Behind a measuring machine's guide beam, an energy chain rolls out and back as the bridge travels, and its lower run needs a straight bed. Taking the chain's fixed end bracket as datum, the run lies flat for up to 1817 mm; the bracket is 48 mm wide with two M4 threads 38 mm apart across the chain, and supports stand at 250, 1000 and 1750 mm, each with two M5 threads 26 mm apart along the chain. Both runs with their leads weigh about 2 kg a metre, a cover moves past 40 mm from the chain's middle on one side, our press brake takes 1250 mm, and 20 beds a year are wanted.

A U-shaped aluminium channel guides the chain at both sides and is stiff enough on three supports. It needs only sawing, drilling and anodising, while a folded trough of this length would not fit a 1250 mm press brake.

The section is 70 x 25 mm with 3 mm walls. Inside it is 64 mm wide, 8 mm more than the bracket on each side. Outside it keeps 5 mm from the moving cover. Its second moment of area is about 18,000 mm⁴, so 20 N/m over the 750 mm between supports bends it by less than 0.1 mm.

The length is 1930 mm. It starts 50 mm before the bracket's screws and ends 63 mm past the furthest point where the chain lies flat. All eight holes are in the floor: 5.5 mm for the supports and 4.5 mm for the bracket.

The part in build123d (millimetres):

```python
"""Chain trough. x runs along the chain from the trough's end; the fixed bracket, the brief's datum, is at x = 50. z = 0 is the underside."""

import math
from build123d import *

CROSS_X = -320
CROSS_Z = 2520
CROSS_Y1 = 1890
FAR_T = 15
TRAY_T = 2
TRAY_V = -150
RAM_Y = 1443
RING_TOP = 180
DECK_Z = CROSS_Z + RING_TOP
CHAIN_RISE = 16
Y_CHAIN_Y = 2090
Y_CHAIN_Z = 2250
Y_CHAIN_R = 85
X_CHAIN_X = -105
X_CHAIN_Y = 1500
Y_CHAIN_X = -150
TROUGH_X0, TROUGH_L, TROUGH_W, TROUGH_T, TROUGH_BRACKETS = -200, 1930, 70, 3, (100, 850, 1600)
ARM_U = 275
CLEAR = {3: 3.4, 4: 4.5, 5: 5.5, 6: 6.6, 8: 9, 10: 11, 16: 17.5}
X, Y, Z = Vector(1, 0, 0), Vector(0, 1, 0), Vector(0, 0, 1)
UP, DOWN = (Align.CENTER, Align.CENTER, Align.MIN), (Align.CENTER, Align.CENTER, Align.MAX)
CUT = Mode.SUBTRACT
FLIP = Rot(180, 0, 0)


def at(x, y, z, out=Z, along=None):
    """A place on a face: z points out of it."""
    return Location(Plane((x, y, z), x_dir=along or (Y if abs(out.X) > 0.99 else X), z_dir=out))


def grid(dx, dy, z=0):
    """Two or four places, dx by dy apart."""
    return [Pos(x, y, z) for x in sorted({-dx / 2, dx / 2}) for y in sorted({-dy / 2, dy / 2})]


def on(frames, places):
    """The places on one frame, or on each of several."""
    return [f * p for f in (frames if isinstance(frames, list) else [frames]) for p in places]


def lift(places, height):
    return [p * Pos(0, 0, height) for p in places]


def seen(frame, places):
    """Places of the machine in the coordinates of the piece that stands at frame."""
    return on(frame.inverse(), places)


def slab(x0, x1, y0, y1, z0, z1, r=0, mode=Mode.ADD):
    prism(outline([(x0, y0, r), (x1, y0, r), (x1, y1, r), (x0, y1, r)]), z0, z1, mode)


def prism(face, z0, z1, mode=Mode.ADD, taper=0):
    face = Pos(0, 0, z0) * (face if (face.normal_at().Z > 0) == (z1 > z0) else -face)
    extrude(face, abs(z1 - z0), taper=taper, mode=mode)


def rod(d, z0, z1, places=(Pos(),), mode=Mode.ADD):
    with Locations(*lift(places, z0)):
        Cylinder(d / 2, z1 - z0, align=UP, mode=mode)


def drilled(places, d, depth, point=False):
    rod(d, -depth, 0, places, CUT)
    if point:
        with Locations(*lift(places, -depth)):
            Cone(0, d / 2, d / 2 / math.tan(math.radians(59)), align=DOWN, mode=CUT)


def outline(corners):
    """A face from its corners (x, y) or (x, y, radius)."""
    points, ends, edges = [Vector(c[0], c[1]) for c in corners], [], []
    for i, (p, c) in enumerate(zip(points, corners)):
        r = c[2] if len(c) > 2 else 0
        a, b = (points[i - 1] - p).normalized(), (points[(i + 1) % len(points)] - p).normalized()
        half = math.radians(a.get_angle(b)) / 2
        reach = r / math.tan(half)
        ends.append((p + a * reach, p + (a + b).normalized() * (r / math.sin(half) - r) if r else None, p + b * reach))
    for i, (start, middle, end) in enumerate(ends):
        edges.append(Edge.make_line(ends[i - 1][2], start))
        if middle is not None:
            edges.append(Edge.make_three_point_arc(start, middle, end))
    return Face(Wire(edges))


TROUGH = Pos(TROUGH_X0, Y_CHAIN_Y, Y_CHAIN_Z - CHAIN_RISE - TROUGH_T)
ARM = Pos(CROSS_X + ARM_U, CROSS_Y1 + FAR_T, Y_CHAIN_Z + 2 * Y_CHAIN_R - CHAIN_RISE)
CHAIN_ENDS = [Pos(Y_CHAIN_X, Y_CHAIN_Y, Y_CHAIN_Z - CHAIN_RISE), ARM * Pos(0, Y_CHAIN_Y - CROSS_Y1 - FAR_T, 0),
              at(X_CHAIN_X, X_CHAIN_Y, CROSS_Z + TRAY_V + TRAY_T, Z, Y), at(X_CHAIN_X, RAM_Y + 60, DECK_Z, -Z, Y)]
TROUGH_SCREWS = on([TROUGH * Pos(x - TROUGH_X0, 0, 0) for x in TROUGH_BRACKETS], grid(26, 0))
CHAIN_SCREWS = on(FLIP, grid(0, 38))

with BuildPart() as p:
    slab(0, TROUGH_L, -TROUGH_W / 2, TROUGH_W / 2, 0, 25)
    slab(0, TROUGH_L, TROUGH_T - TROUGH_W / 2, TROUGH_W / 2 - TROUGH_T, TROUGH_T, 25, mode=CUT)
    drilled(lift(seen(TROUGH, TROUGH_SCREWS), TROUGH_T), CLEAR[5], TROUGH_T)
    drilled(lift(seen(TROUGH, on(CHAIN_ENDS[0], CHAIN_SCREWS)), TROUGH_T), CLEAR[4], TROUGH_T)

result = p.part
```
